Cover for the base of a slide-loading robot. Datum: swing axis, bench level, y to the rear.

- Chassis top at z = 12. Stay within its edge (x = −171 to 168, rear y = 312; the right side slopes in from (168, 40) to x = 104 at y = 140, and stays there to the rear; the left side slopes in from (−171, 0) to x = −150 at the rear; corners rounded by 40 mm at the rear and 120 mm at (168, 40)) and within radius 309 in front.
- Seven posts carry the cover on shoulders at z = 157: (−128, −208), (68, −238), (122, −165), (60, 168), (−48, 168), (21, 287), (−101, 274). Their 10 mm spigots end at 160, where other plates lie.
- A 78 mm spindle turns through the top.
- A 42 mm square motor is lifted out by hand near (−8, −228); a board and pump are reached near (−10, 227).
- A tie bar crosses the right side at y = −188 to −80, up to z = 17.
- Rear wall, z = 50: sockets of 8 and 12 mm at x = 40 and −35, a switch for a 20 mm hole at x = 5.

Warm electronics inside; air comes in through a 100 × 180 mm opening in the chassis. Flame-retardant. 80 yearly.

This is a large tub with many holes, at 80 a year. Thermoforming needs one simple raised tool, where an injection mould this size would never pay. The holes are routed and drilled afterwards.

PC-ABS V0 sheet meets the flame need if its grade is rated V0 at 1 mm, for the walls thin as they are drawn. At 3 mm it fills the step from the shoulders at 157 to the plates at 160, so those plates hold it with no fixings of its own. They land on the spigots, though, so a top that comes out at 2.8 mm has 0.2 mm of play. Foam tape 0.5 mm thick, stuck on the cover beside each spigot, takes that up.

The walls won't keep the 3 mm that is drawn. With 100 mm of sheet left round the foot, about 0.27 m² of sheet must cover 0.25 m² of wall and 0.26 m² of margin: 3 × 0.27 / 0.51 = 1.6 mm on average, and less at the corners. The switch must be one whose clips hold in a wall of 1 to 2 mm.

To come off the tool, the walls lean in 3° and the top edge is rounded by 9 mm. The front runs at radius 308 at its foot, and the rim ends 0.5 mm above the chassis.

Openings: 90 mm round the spindle, 12 mm over each spigot, 105 × 85 for the motor, a large one over board and pump, and a notch up to z = 18 for the tie bar. High in the rear wall, 36 holes of 8 mm let out the heat: about 1,800 mm² in all.

The part in build123d (millimetres):

```python
"""Base shell."""

import math
from functools import cache
from build123d import *

X, Y, Z = Vector(1, 0, 0), Vector(0, 1, 0), Vector(0, 0, 1)
ADD = Mode.ADD
CUT = Mode.SUBTRACT
HERE = Location()


def frame(at, z, x):
    """A place with its origin at a point and its z and x along two directions."""
    return Plane(at, x_dir=x, z_dir=z).location


def point(place, *at):
    return (place * Pos(*at)).position


def heading(place, way):
    return point(place, *way) - place.position


SWING_AT = (-316, 70, 0)
BASE_RADIUS, BASE_HALF, SHELL_WALL, SHELL_TOP = 322, 168, 3, 160
BASE_BACK = [(168, 40, 120), (104, 140, 90), (104, 312, 40), (-150, 312, 40), (-171, 0, 400)]
SHELL_RADIUS, SHELL_HALF = 308, 165  # at its foot
SHELL_DRAFT, SHELL_EDGE = 3, 9  # it is drawn from a hot sheet over a raised tool
RIM_EDGE = 7
CHASSIS_Z = (4, 12)
SERVICE_OPENING = [(68, 182, 8), (68, 272, 8), (-88, 272, 8), (-88, 196, 8), (-74, 182, 8)]  # over board and pump
MOTOR_OPENING = ((-60, 45), (-270, -185))  # the motor is lifted out here
FRONT_POSTS = [(-128, -208), (68, -238), (122, -165)]
REAR_POSTS = [(60, 168), (-48, 168), (21, 287), (-101, 274)]
POST_SPIGOT = 10
POST_TOP = SHELL_TOP - SHELL_WALL
SPINDLE_D = 78
INLET_Z, INLET_X, ROCKER_D = 50, {"jack": 40, "switch": 5, "data": -35}, 20
SHELL_VENT_D, SHELL_VENTS = 8, [(14 * k - 100, z) for k in range(12) for z in (101, 115, 129)]  # x and z in the back wall
TIE_BAR = ((-184, -70), (-118, -10))  # x and y from another origin, from which the swing axis stands at SWING_AT
TIE_THICK = 5
FACES = {"x": (Plane.YZ, X), "y": (Plane.XZ, Y), "z": (Plane.XY, Z)}


def shape(points):
    """A flat outline through corners (u, v) or (u, v, radius)."""
    with BuildSketch() as sketch:
        with BuildLine():
            Polyline(*[p[:2] for p in points], close=True)
        make_face()
        for u, v, radius in (p for p in points if len(p) == 3 and p[2]):
            fillet(sketch.vertices().sort_by_distance((u, v, 0))[0], radius)
    return sketch.sketch


def corners(us, vs, radius=0):
    return [(us[0], vs[0], radius), (us[1], vs[0], radius), (us[1], vs[1], radius), (us[0], vs[1], radius)]


def slab(outline, span, axis="z", mode=ADD, on=HERE):
    """An outline, or its corners, extruded over a span along an axis."""
    plane, way = FACES[axis]
    face = on * Pos(way * span[0]) * plane.location * (shape(outline) if isinstance(outline, list) else outline)
    extrude(face, span[1] - span[0], dir=heading(on, way), mode=mode)


def block(xs, ys, zs, radius=0, axis="z", mode=ADD, on=HERE):
    """A box over three spans; the edges along the axis are rounded."""
    us, vs, span = {"x": (ys, zs, xs), "y": (xs, zs, ys), "z": (xs, ys, zs)}[axis]
    slab(corners(us, vs, radius), span, axis, mode, on)


def rod(d, span, at=(0, 0), axis="z", mode=ADD, on=HERE):
    """A cylinder over a span along an axis."""
    with BuildSketch() as sketch:
        with Locations(*(at if isinstance(at, list) else [at])):
            Circle(d / 2)
    slab(sketch.sketch, span, axis, mode, on)


def turned(profile, mode=ADD, places=(HERE,)):
    """A half section of corners (radius, z), revolved about z at each place."""
    with BuildPart() as body:
        revolve(Plane.XZ.location * shape(profile), Axis.Z)
    with Locations(*places):
        add(body.part, mode=mode)


def top_edges(part, axis=Axis.Z):
    return part.faces().sort_by(axis)[-1].outer_wire().edges()


@cache
def base_outline(inset=0, front=BASE_RADIUS, half=BASE_HALF, corner=RIM_EDGE):
    side = -math.sqrt(front ** 2 - half ** 2)
    with BuildSketch() as outline:
        with BuildLine():
            Polyline((half, side), *[p[:2] for p in BASE_BACK], (-half, side))
            ThreePointArc((-half, side), (0, -front), (half, side))
        make_face()
        for x, y, radius in [*BASE_BACK, (half, side, corner), (-half, side, corner)]:
            fillet(outline.vertices().sort_by_distance((x, y, 0))[0], radius)
        if inset:
            offset(amount=-inset)
    return outline.sketch


def shell_inset(z):
    """How far the shell's wall has leant in from its foot."""
    return (z - CHASSIS_Z[1]) * math.tan(math.radians(SHELL_DRAFT))


@cache
def shell_form(wall, low):
    """The shell's outside from a height upward."""
    with BuildPart() as form:
        foot = base_outline(shell_inset(low) + wall / math.cos(math.radians(SHELL_DRAFT)), SHELL_RADIUS, SHELL_HALF, 24)
        extrude(Pos(0, 0, low) * foot, SHELL_TOP - wall - low, dir=Z, taper=SHELL_DRAFT)
        fillet(top_edges(form), SHELL_EDGE - wall)
    return form.part


def back_wall(x, z):
    return frame((x, BASE_BACK[2][1] - shell_inset(z), z), Y, X) * Rot(SHELL_DRAFT, 0, 0)


def inlet(name):
    return back_wall(INLET_X[name], INLET_Z)


SHELL_FOOT = CHASSIS_Z[1] + 0.5
TIE_NOTCH = ((TIE_BAR[1][0] - SWING_AT[1] - 2, TIE_BAR[1][1] - SWING_AT[1] + 2), CHASSIS_Z[1] + TIE_THICK + 1)  # its ends and its top


@cache
def shell_blank():
    with BuildPart() as blank:
        add(shell_form(0, SHELL_FOOT))
        add(shell_form(SHELL_WALL, SHELL_FOOT - 1), mode=CUT)
    return blank.part


@cache
def make_base_shell():
    """A tub, drawn at the sheet's full thickness throughout; its openings are routed and drilled."""
    top, through = (POST_TOP - 1, SHELL_TOP), (-SHELL_WALL - 1, 1)
    with BuildPart() as shell:
        add(shell_blank())
        rod(SPINDLE_D + 12, top, mode=CUT)
        rod(POST_SPIGOT + 2, top, FRONT_POSTS + REAR_POSTS, mode=CUT)
        slab(SERVICE_OPENING, top, mode=CUT)
        block(*MOTOR_OPENING, top, 8, mode=CUT)
        block((140, 180), TIE_NOTCH[0], (0, TIE_NOTCH[1]), mode=CUT)
        for name, d in (("jack", 8.5), ("data", 12.5), ("switch", ROCKER_D)):
            rod(d, through, mode=CUT, on=inlet(name))
        turned(corners((0, SHELL_VENT_D / 2), through), CUT, [back_wall(*at) for at in SHELL_VENTS])
    return shell.part


result = make_base_shell()
```
